The outer side of a toy quadcopter's motor pod is open and needs a coloured shield that slides in from outside and comes off with the foot screw alone. From the floor under the rotor shaft, x outward: the opening runs from about z 9 to z 39, across the pod's full width up to z 31 and 18.1 mm wide above that, narrowing to 17.4 mm at the top; a motor carrier offers a 1.8 mm socket, 2.7 mm deep, facing outward at x 15.8, z 31.5; and the foot's 1.7 mm screw crosses a 1.2 mm gap on the shaft's axis at z 9.4 to 10.6. Behind the shield stands a motor of 8.5 mm diameter at x 8.1, from z 15.6 to 35.6, gripped only at its upper half, which a 1 m drop pushes down with about 11 N. Four go on each aircraft, 400,000 a year.

Two hold points suffice if one is a plug and the other is clamped. At the top a 1.6 mm peg, 2.4 mm long, enters the socket, and its shoulder passes knocks into the carrier. At the bottom a strap 5.2 mm wide reaches in to the shaft's axis, where the foot screw goes through its 2 mm hole. The strap's end is rounded and thinned, to find the gap.

Peg and strap both point along x, so the ABS part is drawn that way. The core forms the inside and all the edges, and one slide makes the strap's hole.

Walls are 1 mm, with flat facets and a bowed front that widens to 19.7 mm from the shaft, then tapers toward the foot. A 1 mm rib rises from the strap to 0.3 mm below the motor's rim. If a hard landing overcomes the grip, the motor drops only that far.

The model, in build123d:

```python
"""Pod cover. The faceted orange shield over the motor."""

import math
from functools import cache
from build123d import *

WALL = 1
LEAD_IN = 0.3
CLEAR_D = 2
WINDOW = [(4.4, 9.2), (40, 6.4), (40, 40.3), (8.4, 39.3), (11.3, 31.2), (11, 30.9), (7.8, 30.9), (1.4, 26.5)]  # the room of a pod cover, from the side
COVER_LEVELS = {7: [(0, 5.7), (7, 5), (10, 2.7), (10.7, 0)], 32.3: [(0, 12), (11.4, 8.8), (19, 5.8), (19.7, 0)], 40.5: [(0, 10.6), (8, 8.4), (9.4, 4.4), (10.2, 0)]}
CREASE_R = 2.5  # between the cover's front and its facets
PEG_D = 1.6
PEG_L = 2.4
PEG_X = 15.8
PEG_Z = 31.5
STRAP_Z, STRAP_T, STRAP_HALF = 9.4, 1.2, 2.6  # the foot screw clamps the cover's strap between leg and carrier
MODULE = 0.25
PINION_TEETH = 9
GEAR_TEETH = 56
CENTRES = MODULE * (PINION_TEETH + GEAR_TEETH) / 2
MOTOR_L = 20
MOTOR_FACE = 35.6


def both_flanks(half):
    """A whole outline from its half at +y."""
    return [*((x, -y) for x, y in half), *(p for p in reversed(half) if p[1])]


def shrunk(points, by, smooth=False):
    """An anticlockwise outline moved inward."""
    corners = [Vector(*p) for p in points]
    out = []
    for before, here, after in zip(corners[-1:] + corners, corners, corners[1:] + corners[:1]):
        first, second = (Vector(0, 0, 1).cross(v).normalized() for v in (here - before, after - here))
        way = (first + second).normalized() if smooth else (first + second) / (1 + first.dot(second))
        out.append(tuple(here + way * by)[:2])
    return out


def rounded(points, radius, plane=Plane.XY):
    """A closed outline with every corner rounded, as far as its sides allow."""
    corners = [Vector(*p) for p in points]
    radii = radius if isinstance(radius, list) else [radius] * len(corners)
    arcs = []
    for before, here, after, r in zip(corners[-1:] + corners, corners, corners[1:] + corners[:1], radii):
        back, on = (before - here).normalized(), (after - here).normalized()
        reach = min(r / math.tan(math.radians(back.get_angle(on) / 2)), 0.47 * (before - here).length, 0.47 * (after - here).length)
        arcs.append((here + back * reach, -back, here + on * reach))
    edges = []
    for arc, following in zip(arcs, arcs[1:] + arcs[:1]):
        edges += [Edge.make_tangent_arc(*arc), Edge.make_line(arc[2], following[0])]
    return plane * Wire(edges)


def level(z):
    return Plane.XY.offset(z)


def ruled(*outlines):
    return Solid.make_loft(list(outlines), ruled=True)


def prism(outline, way):
    return Solid.extrude(Face(outline), way)


def across(points, half):
    """A side outline (x, z), drawn out both ways along y."""
    return prism(Wire.make_polygon([(x, -half, z) for x, z in points]), (0, 2 * half, 0))


def slab(x, y, z):
    """A block between two values of each coordinate."""
    return Solid.make_box(abs(x[1] - x[0]), abs(y[1] - y[0]), abs(z[1] - z[0]), Plane((min(x), min(y), min(z))))


def turned(profile, at=(0, 0)):
    """A profile (radius, z) revolved about an upright axis."""
    return Pos(*at) * Solid.revolve(Face(Wire.make_polygon([(r, 0, z) for r, z in profile])), 360, Axis.Z)


def window(grow=0.0):
    return across(shrunk(WINDOW, -grow), 30)


@cache
def cover_body(inset=0.0):
    """Flat wings, a facet to each side and a bowed front, creased where the pod is widest."""
    outlines, other = [], lambda p: Vector(p.X, -p.Y, p.Z)
    for (z, half), drop, front in zip(COVER_LEVELS.items(), (0, 0.25, 0), (1.08, 1.2, 1.55)):
        wing, flank, corner, nose = (Vector(x - inset * front * a, y - inset * 1.05 * b, z - inset * drop) for (x, y), a, b in zip(half, (0, 0.3, 0.85, 1), (1, 1.05, 0.6, 0)))
        run = [corner, flank, wing, other(wing), other(flank), other(corner)]
        outline = Face(Wire([*(Edge.make_line(a, b) for a, b in zip(run, run[1:])), Edge.make_three_point_arc(other(corner), nose, corner)]))
        outlines.append(outline.fillet_2d(CREASE_R - inset, outline.vertices().sort_by(Axis.X)[-2:]).outer_wire())
    return ruled(*outlines)


def along_peg(feature):
    """A feature drawn along z, laid inward from the mouth of the peg's socket."""
    return Location((PEG_X, 0, PEG_Z), (0, -90, 0)) * feature


r = PEG_D / 2
with BuildPart() as cover:
    add(cover_body())
    add(cover_body(WALL), mode=Mode.SUBTRACT)
    add(window(), mode=Mode.INTERSECT)
    # the peg, whose shoulder takes knocks into the carrier
    add(along_peg(turned([(0, PEG_L), (r - LEAD_IN, PEG_L), (r, PEG_L - LEAD_IN), (r, -0.1), (r + 0.4, -0.1), (r + 0.5, -6), (0, -6)])) & cover_body(WALL / 2))
    # the strap with its lead-in
    middle, half = STRAP_Z + STRAP_T / 2, [(-STRAP_HALF, 0.4), (0.6 - STRAP_HALF, STRAP_T / 2 - 0.04), (14, STRAP_T / 2 + 0.12)]
    plan = prism(rounded(both_flanks([(-STRAP_HALF - 0.1, STRAP_HALF), (14, STRAP_HALF + 0.25)]), 2, level(STRAP_Z - 1)), (0, 0, STRAP_T + 2))
    add(across([(x, middle + z) for x, z in both_flanks(half)], 4) & plan & (cover_body(WALL / 2) + slab((-5, 5), (-4, 4), (STRAP_Z - 1, STRAP_Z + 3))))
    with Locations((0, 0, STRAP_Z)):
        Cylinder(CLEAR_D / 2, 4 * STRAP_T, mode=Mode.SUBTRACT)
    # a rib under the motor's rim keeps it in its seat on a hard landing
    add(slab((CENTRES + 2.2, 14), (-WALL / 2, WALL / 2), (middle, MOTOR_FACE - MOTOR_L - 0.3)) & cover_body(WALL / 2))

result = cover.part
```
